Front half shell of a round robot vacuum, 2.77 kg at 0.33 m/s; 50,000 a year. Heights are from the floor, radii from the robot's axis, bearings from its left flank (nose = 90).

- Slides back 3.8 mm. Behind it: top shell, radius 168.6, above height 74; below that the chassis' wall, radius 160.5, or 163.5 at 27 and 153 degrees; the body's shoulders, 14 behind the axis at the ring's ends; chassis lugs, reaching 168.6 at the nose and 170 at the flanks.
- Hangs on lugs at 15, 70, 110 and 165 degrees, upper faces at 25.5.
- A strip closes it below at height 22.75, with ten 2.2 mm screws on radius 169.5: 4.5, 23.25, 42, 60.75 and 79.5 degrees from each flank.
- Carries a curved window, 289.6 x 17.6 x 1.5, centred at height 58.
- Behind that, snap-in sensors at 38, 73, 107 and 142 degrees; another, uncovered, at 170. Noses 10 tall, 3.4 wide, height 58.
- Holds a board 38 x 22 x 1.2, rear face 166 ahead of the axis, lower edge at height 45, with receivers 11.5 either side of centre at height 56.5.
- Room: heights 19 to 80, radius 176.

A knock at full speed brings ½ x 2.77 x 0.33² = 0.15 J, which a tough ABS wall takes. I mould a half ring of 175 mm radius. It is 3.1 mm thick at the parting line, 25.75 mm above the floor, and draft thins it to 2 mm at the top edge. There the inside clears the top shell by the 3.8 mm of travel.

Four shelves, 10 mm wide and 2.2 mm thick, are drawn 0.25 mm over the lugs. The ring's weight closes this gap, and leaves 0.5 mm between lugs and strip, so the ring slides freely. The ten screw bosses are 5 mm across and merge with the wall.

The window lies in a recess 1.2 mm deep, which leaves about 1.2 mm of wall behind it. The window backs up this thin band. Sensor noses pass through openings with small ledges for their barbs. Two guides grip the board's edges with 0.09 mm of interference, so it needs no screws. But a routed board's width varies by some ±0.15 mm, and the narrowest has 0.06 mm of play, so a dab of hot-melt glue in the flared upper mouth of each guide secures every board.

One slide forms the recess and the openings behind it. The opening at 170 degrees faces sideways and needs a second.

The model, in FreeCAD:

```python
"""Bumper, upside down: z = 0 lies 80 above the floor, and z points down to it. The nose is toward +y, the left flank toward +x."""

import math
import FreeCAD as App
import Part
from FreeCAD import Vector

DRAFT = 0.6
SEAM = 0.3  # room beyond the sensors' barbs
SNUG = 0.09  # interference of the board between its guides, on its width; hot-melt glue at their mouths secures a narrow one
SMALL_BOSS_D = 5
SMALL_PILOT_D = 1.8
BARB, SNAP_PLAY = 0.45, 0.05  # what a snap catches by, and its play
GATE_FLAT = 0.4  # sinks a gate's stub
RADIUS = 175
BUMPER_Z0 = 1.5
BUMPER_Z1 = 59.3
BUMPER_RIM = 2.5
BUMPER_WALL = 3.1
BUMPER_END = [(163, -2.5), (181, -11.5)]
STRIP_R = 165
STRIP_Z = 57.25
STRIP_SCREW_R, STRIP_SCREWS = 169.5, [4.5 + 18.75 * k for k in range(5)]  # bearings, on both sides
SHELF_Z = 54.25
SIDE_LUG = (15, 7, 170)
FRONT_LUG = (70, 7, 168.2)
WINDOW_X = 145
WINDOW_Y = 90
WINDOW_Z0 = 13
WINDOW_Z1 = 31
WINDOW_SUNK = 1.2
EYE_BOARD = (-19, -13, 19, 9)
EYE_BOARD_Y = 166
RECEIVER = (11.5, -1.5)
OBSTACLE_SENSORS, WALL_SENSOR, SENSOR_NOSE = (38, 73, 107, 142), 170, (10, 3.4)  # bearings; what enters the wall
SENSOR_LEDGE = 0.65  # what their barbs catch behind
SMALL_BOARD_T = 1.2
SIDES = (1, -1)
EYE_Z = (WINDOW_Z0 + WINDOW_Z1) / 2
ORIGIN, X_AXIS, Y_AXIS, Z_AXIS = Vector(0, 0, 0), Vector(1, 0, 0), Vector(0, 1, 0), Vector(0, 0, 1)


def polar(r, angle):
    return r * math.cos(math.radians(angle)), r * math.sin(math.radians(angle))


def flipped(points, side=-1):
    """Points with x mirrored for the other side."""
    return [(side * p[0], *p[1:]) for p in points]


def both(points):
    return [*points, *flipped(points)]


def rect(x0, y0, x1, y1):
    return [(x0, y0), (x1, y0), (x1, y1), (x0, y1)]


def polygon(points, z):
    return Part.makePolygon([Vector(x, y, z) for x, y in [*points, points[0]]])


def inset(points, distance):
    """A counterclockwise outline with its sides moved inward."""
    corners = [Vector(x, y, 0) for x, y in points]
    normals = []
    for a, b in zip(corners, [*corners[1:], corners[0]]):
        side = b - a
        normals.append(Vector(-side.y / side.Length, side.x / side.Length, 0))
    moved = []
    for i, corner in enumerate(corners):
        n0, n1 = normals[i - 1], normals[i]
        p = corner + (n0 + n1) * (distance / (1 + n0.dot(n1)))
        moved.append((p.x, p.y))
    return moved


def prism(points, z0, z1, draft=DRAFT):
    """The counterclockwise outline at z0, extruded to z1. It narrows on the way by the draft, and widens by a negative one."""
    end = inset(points, abs(z1 - z0) * math.tan(math.radians(draft)))
    return Part.makeLoft([polygon(points, z0), polygon(end, z1)], True, True)


def post(d, z0, z1, draft=DRAFT, at=(0, 0)):
    """A round boss or hole of diameter d at z0."""
    height = abs(z1 - z0)
    return Part.makeCone(d / 2, d / 2 - height * math.tan(math.radians(draft)), height, Vector(*at, z0), Vector(0, 0, z1 - z0))


def along_x(area, x0, x1):
    """A rectangle (y0, z0, y1, z1), extruded from x0 to x1."""
    y0, z0, y1, z1 = area
    return Part.makeBox(x1 - x0, y1 - y0, z1 - z0, Vector(x0, y0, z0))


def along_y(area, y0, y1, r=0):
    """A rectangle (x0, z0, x1, z1) with corner radius r, extruded from y0 to y1."""
    x0, z0, x1, z1 = area
    box = Part.makeBox(x1 - x0, y1 - y0, z1 - z0, Vector(x0, y0, z0))
    if r:
        box = box.makeFillet(r, [e for e in box.Edges if e.BoundBox.YLength > (y1 - y0) / 2])
    return box


def mirrored(solids):
    """Features of the left side, with their twins on the right."""
    return [*solids, *(s.mirror(ORIGIN, X_AXIS) for s in solids)]


def at_bearings(solid, bearings):
    """Copies of a symmetric feature at bearings on the left side, and their twins on the right."""
    return [solid.rotated(ORIGIN, Z_AXIS, angle) for bearing in bearings for angle in (bearing, 180 - bearing)]


def lean(height):
    """What the draft amounts to over a height."""
    return height * math.tan(math.radians(DRAFT))


def sensor_frame(bearing):
    """On the inside of the bumper's wall, z outward and x toward the top."""
    turn = App.Placement(ORIGIN, App.Rotation(Z_AXIS, bearing))
    seat = Vector(RADIUS - BUMPER_WALL + lean(SHELF_Z - EYE_Z) - 0.05, 0, EYE_Z)
    return turn * App.Placement(seat, App.Rotation(Y_AXIS, 90 - DRAFT))


def spot(place, *point):
    """A point of a piece, in the frame that the piece is placed in."""
    return place.multVec(Vector(*point))


BUMPER_SCREWS = both([polar(STRIP_SCREW_R, bearing) for bearing in STRIP_SCREWS])


def window_back():
    """All that lies behind the window."""
    return post(2 * (RADIUS - WINDOW_SUNK), SHELF_Z, 0)


def sensor_opening(bearing, across, more=0.0):
    """The nose of a sensor, seen along the slide that forms its opening: its reach in x (across = 0) or y (1), and in z."""
    tall, wide = SENSOR_NOSE
    reach = [spot(sensor_frame(bearing), 0, s * wide / 2, out)[across] for s in SIDES for out in (0, 1.4 + 1.1 * across)]
    return min(reach) - 0.1, EYE_Z - tall / 2 - SNAP_PLAY - more, max(reach) + 0.1, EYE_Z + tall / 2 + SNAP_PLAY + more


def sensor_ledges():
    """All that lies within the ledges of the sensors' openings."""
    return post(2 * (RADIUS - BUMPER_WALL + SENSOR_LEDGE - SNAP_PLAY), SHELF_Z, 0, -DRAFT)


def window_seat(out):
    """The recess for the dark window, and the openings of receivers and sensors behind it; a slide forms them"""
    x, z = RECEIVER[0], EYE_Z - RECEIVER[1]
    band = along_y((-WINDOW_X, WINDOW_Z0, WINDOW_X, WINDOW_Z1), WINDOW_Y, RADIUS + out, 5)
    gate = along_y((-8, WINDOW_Z0 - GATE_FLAT, 8, WINDOW_Z1), WINDOW_Y, RADIUS + out)  # with room for the window's gate
    recess = [band.fuse(gate).removeSplitter().cut(window_back())]
    recess += [along_y((s * x - 4.5, z - 4.5, s * x + 4.5, z + 4.5), RADIUS - 4.5, RADIUS + out, 1) for s in SIDES]
    for bearing in OBSTACLE_SENSORS:
        opening, step = (along_y(sensor_opening(bearing, 0, more), polar(RADIUS, bearing)[1] - 8, RADIUS + out) for more in (0, BARB + SEAM))
        recess += [opening, step.cut(sensor_ledges())]
    return recess


def wall_sensor_opening(out):
    """In the right flank; a slide forms it"""
    opening, step = (along_x(sensor_opening(WALL_SENSOR, 1, more), -RADIUS - out, polar(RADIUS, WALL_SENSOR)[0] + 4.5) for more in (0, BARB + SEAM))
    return [opening, step.cut(sensor_ledges())]


inner, rim, tall, short = RADIUS - BUMPER_WALL, RADIUS - BUMPER_RIM, lean(SHELF_Z - BUMPER_Z0), lean(BUMPER_Z1 - SHELF_Z)


def half_boss(z):
    """A screw boss and its web to the wall, from the shelf's height to z."""
    r = SMALL_BOSS_D / 2
    (z0, r0), (z1, r1) = sorted([(SHELF_Z, r), (z, r - lean(abs(z - SHELF_Z)))])
    nose = Part.makeCone(r0, r1, z1 - z0, Vector(0, 0, z0), Z_AXIS, 180)
    nose = nose.rotated(ORIGIN, Z_AXIS, 90).translated(Vector(STRIP_SCREW_R, 0, 0))
    web = Part.makeLoft([
        polygon(rect(STRIP_SCREW_R, -r0, rim + 0.5, r0), z0),
        polygon(rect(STRIP_SCREW_R, -r1, rim + 0.5, r1), z1),
    ], True, True)
    return nose.fuse(web).removeSplitter()


profile = [(RADIUS - short - 0.6, BUMPER_Z1), (RADIUS - short, BUMPER_Z1 - 0.6), (RADIUS, SHELF_Z), (RADIUS - tall, BUMPER_Z0 + 0.5), (RADIUS - tall - 0.5, BUMPER_Z0), (inner + tall, BUMPER_Z0), (inner, SHELF_Z), (rim - short, SHELF_Z), (rim, BUMPER_Z1)]
section = Part.Face(Part.makePolygon([Vector(0, -r, z) for r, z in [*profile, profile[0]]]))
bumper = section.revolve(ORIGIN, Z_AXIS, 360)
half = [*BUMPER_END, (BUMPER_END[1][0], -200)]
rear = [*flipped(half), *half[::-1]]
bumper = bumper.cut([prism(rear, SHELF_Z, z, -DRAFT) for z in (0, BUMPER_Z1 + 1)]).removeSplitter()

# Screw bosses, shelves on the chassis' lugs, and the ribs and guides that the board is pressed into
boss = half_boss(STRIP_Z - 7).fuse(half_boss(STRIP_Z)).removeSplitter()
bosses = at_bearings(boss, STRIP_SCREWS)
shelf = prism(rect(STRIP_R, -5, rim + 0.5, 5), SHELF_Z, SHELF_Z - 2.2)
shelves = at_bearings(shelf, [bearing for bearing, _, _ in (SIDE_LUG, FRONT_LUG)])
edge, face, top = EYE_BOARD[2] - SNUG / 2, EYE_BOARD_Y, EYE_Z - 2
rib = prism(rect(edge - 2.7, face + 0.6, edge - 1.5, inner + 0.2), top, SHELF_Z, -DRAFT)
guide = [(edge, inner), (edge, face), (edge - 1.2, face), (edge - 1.2, face - 1.2), (edge + 1.2, face - 1.2), (edge + 1.2, inner)]
bumper = bumper.fuse([*bosses, *shelves, *mirrored([rib, prism(guide, top, SHELF_Z, -DRAFT)])]).removeSplitter()

board = Part.makeBox(2 * edge, SMALL_BOARD_T, EYE_Z - EYE_BOARD[1], Vector(-edge, face, 0))
lead_in = prism(rect(-edge, face, edge, face + SMALL_BOARD_T), top + 1, top - 0.1, -25)
bumper = bumper.cut([board, lead_in]).removeSplitter()
pilots = [post(SMALL_PILOT_D, STRIP_Z, 48, at=at) for at in BUMPER_SCREWS]
bumper = bumper.cut([*window_seat(1), *wall_sensor_opening(1), *pilots])

result = bumper.removeSplitter()
Part.show(result)
```
